Inside a robot's wrist a small hypoid pinion turns at up to 3,500 rpm and pushes with about 450 N. This part holds its two angular contact bearings and goes into the wrist from outside as one unit. From the wrist's outer face, with a 0.5 mm shim between: the wrist has a 30 mm bore, 18 deep, and six M3 threads on a 40 mm circle, the first at 30°. The inner bearing, 22 mm outside and 7 wide, lies 1 to 8 mm inside the face. The outer one, 19 by 6, lies 18 to 24 mm outside it; a washer and screw head stand 4.2 mm beyond, under a rubber cap 19 by 4. The forearm's nose sweeps past 7 mm outside the face, over everything within 49 mm of the bend axis, which is 72 mm from the pinion's. At the ends of the bend's travel the forearm's edges, at the same height as the nose and beyond, come within 13 mm of the pinion's axis. Make 150 a year.

The pinion's push makes bearing alignment the first concern, so both seats are in one turned piece of C45. They stand back to back on a land with a 16.5 mm bore, 19 mm long, which spreads the bearings and carries their thrust.

A 29.98 mm spigot centres it in the 30 mm bore. The flange rests on the shim, so changing the shim moves the pinion in or out without touching the bearings.

The flange is 48 mm across, and its edge comes within 72 − 24 = 48 mm of the bend axis, under the nose. It is therefore 3 mm thick, ending 3.5 mm outside the wrist, and its six M3 screws are countersunk flush. That leaves 3.5 mm to the nose.

The tail is slimmer, 21 mm outside with a 1 mm wall round the outer bearing, so it passes the forearm's edges with 13 − 10.5 = 2.5 mm to spare. It runs on past the screw head to hold the sealing cap.

CAD program (build123d, mm):

```python
"""Cartridge. Its axis is y; the wrist's outer face lies at y = -55, and -y points out of the wrist."""

import math
from dataclasses import dataclass
from build123d import *

@dataclass
class Drilled:
    """Plain holes; seat is a counterbore (diameter, height over the face) that leaves the face for a screw's head, sink a countersink's diameter."""
    side: str
    level: float
    points: list
    d: float
    depth: float
    seat: tuple = None
    through: bool = True
    sink: float = 0


@dataclass
class Reamed:
    """H7 holes for dowels, with a lead-in."""
    side: str
    level: float
    points: list
    d: float
    depth: float
    through: bool = False


@dataclass
class Tapped:
    """Threads, drawn at the major diameter; a blind one is drilled three pitches deeper."""
    side: str
    level: float
    points: list
    m: float
    depth: float
    through: bool = False
    fine: float = None


@dataclass
class Bored:
    """A round seat with a lead-in; cored is the hole that is there before. Without a depth it is the lead-in alone."""
    side: str
    level: float
    at: tuple
    d: float
    depth: float
    cored: float = 0
    fit: bool = True
    lead: float = 0.5
    through: bool = False


@dataclass
class Grooved:
    """A ring groove in a face, between two diameters."""
    side: str
    level: float
    at: tuple
    inner: float
    outer: float
    depth: float


@dataclass
class BackFaced:
    """The face at the far end of a bore, cut to the diameter d by a disc cutter of that width, which comes through the bore."""
    side: str
    level: float
    at: tuple
    d: float
    width: float
    bore: float


@dataclass
class Milled:
    """A floor at level, cleared inside the outline up to height, round an island if there is one."""
    side: str
    level: float
    outline: list
    height: float
    island: list = None


@dataclass
class Faced:
    """An outermost face, with the rectangle (u0, v0, u1, v1) that it lies in."""
    side: str
    level: float
    area: tuple
    height: float = 3


def polar(r, angle, centre=(0, 0)):
    return centre[0] + r * math.cos(math.radians(angle)), centre[1] + r * math.sin(math.radians(angle))


def ring(circle, count, start=0, centre=(0, 0)):
    return [polar(circle / 2, start + 360 * k / count, centre) for k in range(count)]


def oblong(u0, v0, u1, v1, r=0):
    return [(u0, v0, r), (u1, v0, r), (u1, v1, r), (u0, v1, r)]


AXIS = (0, 0)
SLIP = 0.04
SEAT_FIT = 0.008
DOWEL_LEAD = 0.3
REAM_STOCK = 0.2
REAM_ROOM = 0.6
PITCH = {2.5: 0.45, 3: 0.5, 4: 0.7, 5: 0.8, 6: 1, 8: 1.25, 10: 1.5, 12: 1.75}
CLEAR = {3: 3.4, 4: 4.5, 5: 5.5, 6: 6.6, 8: 9, 10: 11}
SINK = 2.24  # ISO 10642: the head, by the thread
BEARINGS = {"688": (8, 16, 5), "708": (8, 22, 7), "798": (8, 19, 6), "6800": (10, 19, 5), "6708": (40, 50, 6), "6709": (45, 55, 6), "6807": (35, 47, 7), "6810": (50, 65, 7), "6812": (60, 78, 10)}
JOURNALS, BORES = ({name: round(sizes[k] + s * SEAT_FIT, 3) for name, sizes in BEARINGS.items()} for k, s in ((0, 1), (1, -1)))
WRIST_RIGHT = -55
CARTRIDGE_SCREWS = ring(40, 6, 30)
SHIM_T = 0.5  # the shim under the flange sets the hypoid pinion's depth; it is chosen in steps of 0.02
CARTRIDGE_END = -88
CARTRIDGE_LAND = (-54, -73)
CARTRIDGE_FACE = WRIST_RIGHT - SHIM_T
CARTRIDGE_FLANGE = WRIST_RIGHT - 3.5
CARTRIDGE = [(BORES["798"], CARTRIDGE_END, 0.3), (21, CARTRIDGE_END, 0.3), (21, CARTRIDGE_FLANGE), (48, CARTRIDGE_FLANGE, 0.3), (48, CARTRIDGE_FACE), (30 - SLIP / 2, CARTRIDGE_FACE), (30 - SLIP / 2, -47, 0.5), (BORES["708"], -47, 0.3),
             (BORES["708"], CARTRIDGE_LAND[0]), (16.5, CARTRIDGE_LAND[0]), (16.5, CARTRIDGE_LAND[1]), (BORES["798"], CARTRIDGE_LAND[1])]
CARTRIDGE_CUTS = [Drilled("-Y", CARTRIDGE_FLANGE, CARTRIDGE_SCREWS, CLEAR[3], CARTRIDGE_FACE - CARTRIDGE_FLANGE, sink=3 * SINK)]  # the heads lie flush, to pass under the forearm's nose
WAYS = {"+X": (1, 0, 0), "-X": (-1, 0, 0), "+Y": (0, 1, 0), "-Y": (0, -1, 0), "+Z": (0, 0, 1), "-Z": (0, 0, -1)}
CUT = Mode.SUBTRACT


def way(side):
    return side.z_dir if isinstance(side, Plane) else Vector(WAYS[side])


def sheet(side, level):
    """The plane that a side's points are drawn on."""
    if isinstance(side, Plane):
        return side.offset(level)
    return {"X": Plane.YZ.offset(level), "Y": Plane.XZ.offset(-level), "Z": Plane.XY.offset(level)}[side[-1]]


def at(side, level, point=AXIS, turn=0):
    """The place on a face, with z pointing out of it."""
    plane = sheet(side, level)
    return Plane(plane.from_local_coords((*point[:2], 0)), plane.x_dir, way(side)).location * Rot(0, 0, turn)


def sketch(points):
    """An outline with rounded corners."""
    corners = []
    for k, p in enumerate(points):
        here, r = Vector(p[:2]), p[2] if len(p) > 2 else 0
        back, on = ((Vector(q[:2]) - here).normalized() for q in (points[k - 1], points[(k + 1) % len(points)]))
        half = math.radians(back.get_angle(on)) / 2
        corners.append((here + back * (r / math.tan(half)), here + (back + on).normalized() * (r / math.sin(half) - r), here + on * (r / math.tan(half))) if r else (here, None, here))
    edges = []
    for (a, middle, b), (following, _, _) in zip(corners, corners[1:] + corners[:1]):
        if middle is not None:
            edges.append(Edge.make_three_point_arc(a, middle, b))
        if (following - b).length > 1e-6:
            edges.append(Edge.make_line(b, following))
    face = Face(Wire(edges))
    return face if face.normal_at().Z > 0 else -face


def chamfered(profile):
    """A turned profile as (radius, place), with its chamfers."""
    points = []
    for k, p in enumerate(profile):
        here = Vector(p[0] / 2, p[1])
        near = [Vector(q[0] / 2, q[1]) for q in (profile[k - 1], profile[(k + 1) % len(profile)])]
        points += [here + (q - here).normalized() * p[2] for q in near] if len(p) > 2 else [here]
    return [(p.X, p.Y) for p in points]


def turned(profile, axis, point=AXIS, mode=Mode.ADD):
    place = at("+" + axis, 0, point)
    revolve(place * (Plane.XZ * sketch(chamfered(profile))), Axis(place.position, way("+" + axis)), mode=mode)


def pitch(tapped):
    return tapped.fine or PITCH[tapped.m]


def tip(d):
    """The height of a 140 degree drill point."""
    return d / 2 * math.tan(math.radians(20))


def machine(cuts):
    """Takes the machined features off the part."""
    tools = []
    for cut in cuts:
        if isinstance(cut, (Faced, Milled)):
            face = sketch(cut.outline if isinstance(cut, Milled) else oblong(cut.area[0] - 4, cut.area[1] - 4, cut.area[2] + 4, cut.area[3] + 4))
            if isinstance(cut, Milled) and cut.island:
                face = face - sketch(cut.island)
            tools.append(Solid.extrude(sheet(cut.side, cut.level) * face.face(), way(cut.side) * (cut.height + 0.5)))
            continue
        if isinstance(cut, (Grooved, BackFaced)):
            inner, outer, depth = (cut.inner, cut.outer, cut.depth) if isinstance(cut, Grooved) else (0, cut.d, cut.width)
            tools.append(Solid.revolve(Plane.XZ * sketch(oblong(inner / 2, -depth, outer / 2, 0)), 360, Axis.Z).moved(at(cut.side, cut.level, cut.at)))
            continue
        end = -cut.depth - 0.5 * cut.through
        if isinstance(cut, Bored):
            end = end or -1
            profile = [(0, end), (cut.d, end), *([(cut.d, -cut.lead), (cut.d + 2 * cut.lead + 0.4, 0.2)] if cut.lead else [(cut.d, 0.5)]), (0, 0.2 if cut.lead else 0.5)]
        elif isinstance(cut, Tapped):
            core, end, floor = cut.m - pitch(cut), -cut.depth - 2 * cut.through * pitch(cut), -cut.depth - (3 + cut.through) * pitch(cut)
            profile = [(0, floor - tip(core)), (core, floor), (core, end), (cut.m, end), (cut.m, 0.2), (0, 0.2)]
        elif isinstance(cut, Reamed):
            core, floor = cut.d - REAM_STOCK, end - REAM_ROOM
            profile = [(0, floor - tip(core)), (core, floor), (core, end), (cut.d, end), (cut.d, -DOWEL_LEAD), (cut.d + 2 * DOWEL_LEAD + 0.4, 0.2), (0, 0.2)]
        elif cut.sink:
            profile = [(0, end), (cut.d, end), (cut.d, (cut.d - cut.sink) / 2), (cut.sink + 0.4, 0.2), (0, 0.2)]
        else:
            profile = [(0, end - tip(cut.d) * (not cut.through)), (cut.d, end), *([(cut.d, 0), (cut.seat[0], 0), (cut.seat[0], cut.seat[1] + 0.5), (0, cut.seat[1] + 0.5)] if cut.seat else [(cut.d, 0.2), (0, 0.2)])]
        tool = Solid.revolve(Plane.XZ * sketch(chamfered(profile)), 360, Axis.Z)
        tools += [tool.moved(at(cut.side, cut.level, p)) for p in ([cut.at] if isinstance(cut, Bored) else cut.points)]
    if tools:
        add(tools, mode=CUT)


profile = CARTRIDGE
axis = "Y"
cuts = CARTRIDGE_CUTS

with BuildPart() as p:
    turned(profile, axis)
    machine(cuts)

result = p.part
```
